A control surface on a small uncrewed aircraft is driven by a servo buried in the wing or tail. This part closes the round opening and carries the servo. Datum: centre of the opening, z inward from a plane that lies up to 0.6 mm outside the skin.

- Skin opening 89 mm across. Behind it lies a bonded frame with a 69 mm bore, its seat at z = 1.2, taking four 2.2 mm tapping screws on a radius of 39.5 mm, at 45 degrees to x and y.
- Servo case 40.3 x 20.2 x 37.2 mm, shaft along +x at y = -10, z = 11.4. Its lugs have four holes at 48 x 10 mm and rest on the plane x = 1.
- The 4 mm thick arm, centred on x = 15.5, holds the pushrod at z = -10.6 and swings 26 degrees each way.
- Pushrod force along y: 101 N, at stall and full swing.
- Room inside: 102 mm across, 25 mm deep at the middle, about 18 mm at the edge toward the pushrod's far end.
- Outdoors, in sun. The servo must come out with the cover.
- 300 a year.

The cover has to be lid and servo mount in one, so that four screws release both. Posts standing on a thin disc suit sintered PA12, which needs no tool; paint protects it from sun.

The disc is 88 mm across, leaving 0.5 mm all round, and 2.5 mm thick, so that on the frame's seat it stands at most 1.9 mm proud of the skin; a bevel of 1.3 mm brings its rim down to 0.6 mm. A low ring of 68.4 mm drops into the frame's bore with 0.3 mm free all round and guides the cover in; the screws, with 0.15 mm free in their 2.5 mm holes, then centre it. At two corners of the servo's case the ring is cut back from inside to 0.45 mm, too thin to count on, but it carries nothing there.

The servo lies on its side between two posts 40.7 mm apart, and its lugs screw to their faces. Each post is 9 x 8 mm. The full 101 N on one post, 10.2 mm above the disc, gives 101 × 10.2 / (9 × 8² / 6) = 11 MPa, low for nylon.

The posts set the disc's thickness. It takes the same 1030 N mm at a post's foot, half to each side, through a strip about 20 mm wide. A disc of 1.2 mm, nearly flush with the skin, would see 1030 / 2 / (20 × 1.2² / 6) = 107 MPa, and still 54 MPa if both posts share the load, where sintered PA12 breaks at about 48 MPa. At 2.5 mm it sees 25 MPa with all the load on one post. The added 1.3 mm lies on the outside, as the servo's case lies only 0.1 mm above the disc. At full swing the pushrod's ball joint, 9.5 mm across, still clears it by 2 mm.

The arm passes a slot of 6.4 x 28 mm: 1.2 mm free on each flank, and long enough for the full swing.

The part in FreeCAD (millimetres):

```python
"""Servo cover."""

import math
import FreeCAD as App
import Part
from FreeCAD import Vector

PRINT_WALL = 1.2
SERVO_L, SERVO_W, SERVO_H, SERVO_SHAFT = 40.3, 20.2, 37.2, 10.1    # standard servo case
SERVO_PITCH = (10, 48)
SERVO_LUG_Z = -10
SERVO_MID = SERVO_L / 2 - SERVO_SHAFT
ARM_TOP = 6.5
ARM_T = 4
BALL_W = 7
LINK_L = 80
BALL_Z = ARM_TOP + BALL_W / 2
COVER_D = 88
COVER_T = 2.5   # carries the posts; what it has over PRINT_WALL lies outside z = 0
COVER_SCREW_R = 39.5
COVER_AT = (-21, LINK_L + SERVO_MID)
FRAME_BORE = 69
SHAFT_Z = PRINT_WALL + 0.1 + SERVO_W / 2


def sin(degrees):
    return math.sin(math.radians(degrees))


def cos(degrees):
    return math.cos(math.radians(degrees))


def grid(dx, dy):
    return [(i * dx / 2, j * dy / 2) for i in (-1, 1) for j in (-1, 1)]


def cover_screws():
    return [(COVER_SCREW_R * cos(a), COVER_SCREW_R * sin(a)) for a in range(45, 360, 90)]


SERVO_IN_MODULE = App.Placement(Vector(-BALL_Z, LINK_L, SHAFT_Z), App.Rotation(Vector(0, 1, 0), 90))


def lug_seats(servo, z):
    return [servo.multVec(Vector(x, SERVO_MID + y, z)) for x, y in grid(*SERVO_PITCH)]


def make_servo_cover():
    """The servo lies on its side between two posts, and its arm passes the slot."""
    servo = App.Placement(Vector(-COVER_AT[0], -COVER_AT[1], 0), App.Rotation()) * SERVO_IN_MODULE
    face = servo.multVec(Vector(0, 0, SERVO_LUG_Z))
    arm = servo.multVec(Vector(0, 0, ARM_TOP - ARM_T / 2))
    middle = servo.multVec(Vector(0, 0, -SERVO_H / 2))

    proud = COVER_T - PRINT_WALL
    rim = Part.makeCone(COVER_D / 2 - proud, COVER_D / 2, proud, Vector(0, 0, -proud))   # the rim, where it stands proud
    plate = Part.makeCylinder(COVER_D / 2, PRINT_WALL)
    ring = Part.makeCylinder(FRAME_BORE / 2 - 0.3, PRINT_WALL + 2).cut(
        Part.makeCylinder(FRAME_BORE / 2 - 1.8, PRINT_WALL + 2))
    cover = plate.multiFuse([rim, ring])

    length, width = SERVO_H + 1, SERVO_L + 1
    cover = cover.cut(Part.makeBox(length, width, 3, Vector(middle.x - length / 2, -width / 2, PRINT_WALL)))

    posts = [Part.makeBox(9, 8, SHAFT_Z + 7.7, Vector(face.x - 9, s * (SERVO_L / 2 + 4.2) - 4, 0))
             for s in (-1, 1)]
    cover = cover.multiFuse(posts).removeSplitter()

    for seat in lug_seats(servo, SERVO_LUG_Z):
        cover = cover.cut(Part.makeCylinder(1.8 / 2, 10, seat, Vector(-1, 0, 0)))

    depth = PRINT_WALL + 2
    slot = Part.makeBox(ARM_T + 2.4, 28, 2 * depth, Vector(arm.x - (ARM_T + 2.4) / 2, arm.y - 14, -depth))
    slot = slot.makeFillet(1.5, [e for e in slot.Edges if e.BoundBox.ZLength > depth])
    cover = cover.cut(slot)
    for x, y in cover_screws():
        cover = cover.cut(Part.makeCylinder(1.25, 2 * depth, Vector(x, y, -depth)))
    return cover.removeSplitter()


result = make_servo_cover()
Part.show(result)
```
